When the runner arm of a take-out robot creeps past its inner end position, this part holds the buffer that it meets. Heights count from the seat; x runs along the arm's travel.

- Stands on a flat carriage top that ends at x −82. Two M6 screws come up through it at x −70 and −54.
- Carries a buffer of 20 mm diameter with an M6 × 10 stud. Its axis is 58 mm up, its base at x −84, and it points toward −x.
- Takes the drive's peak push of 950 N on the buffer.
- A sheet floor lies 72 mm above the seat, and a motor flange 15 mm to one side of the buffer's axis.
- One per robot, 300 a year.

The push acts 58 mm above the seat, so this is a short bracket in bending: 950 × 0.058 = 55 N m at the foot. I mill it from 16 mm of 6061-T6, which stays 7 mm clear of the motor.

The sole runs from x −82 to −47. The stop tips about its rear edge, and the front screw, 23 mm from there, takes about 2.2 kN, which an M6 carries easily. At 20 mm up the body is still 36 mm deep, and the stress is about 10 MPa.

From there the back slopes in, since the moment falls toward the buffer. At the buffer's height 22 mm remain, room for a 12 mm M6 thread and its core hole. The face leans 2 mm out past the sole to put the buffer's base at x −84. The top ends at 70 mm, under the sheet floor.

The part in CadQuery (millimetres):

```python
"""Inner stop. Stands on the saddle with the runner arm's buffer; y is the height over its seat"""

import cadquery as cq

PITCH = {3: 0.5, 4: 0.7, 5: 0.8, 6: 1, 8: 1.25, 10: 1.5}
BUFFER_H = 20
GUIDE_25_BLOCK_W = 48  # long, low block
RAIL_X = 58
FRAME_Z = 482
PROFILE_H = 80
FRAME_TOP = FRAME_Z + PROFILE_H
SADDLE_W = 2 * RAIL_X + GUIDE_25_BLOCK_W
SADDLE_STEP = 8
SADDLE_TOP = FRAME_Z + SADDLE_STEP
X_BUFFER = (-110, 548)
RUNNER_ARM_X = -198  # of the first stage's outer face
RUNNER_ARM_STROKE = (-520, 0)  # crosswise, along +x
PLATE_U = -94


def tap(points, plane, m, depth):
    """A blind thread, with its core hole three pitches deeper."""
    thread = cq.Workplane(plane).pushPoints(points).circle(m / 2).extrude(depth)
    core = cq.Workplane(plane).pushPoints(points).circle(round(m - PITCH[m], 1) / 2).extrude(depth + 3 * PITCH[m])
    return thread.union(core)


def inner_stop_face():
    return RUNNER_ARM_X - PLATE_U + RUNNER_ARM_STROKE[1] + BUFFER_H


def inner_stop_screws():
    return [(x, X_BUFFER[0]) for x in (-70, -54)]


face, top = inner_stop_face(), FRAME_TOP - 2 - SADDLE_TOP
stop = (
    cq.Workplane("XY")
    .polyline([(-SADDLE_W / 2, 0), (-47, 0), (-47, 20), (-66, top), (face, top), (face, 32)])
    .close()
    .extrude(8, both=True)
    .cut(tap([(X_BUFFER[1] - SADDLE_TOP, 0)], cq.Plane.named("YZ", origin=(face, 0, 0)), 6, 12))
    .cut(tap([(0, x) for x, _ in inner_stop_screws()], cq.Plane.named("ZX"), 6, 14))
)

result = stop
```
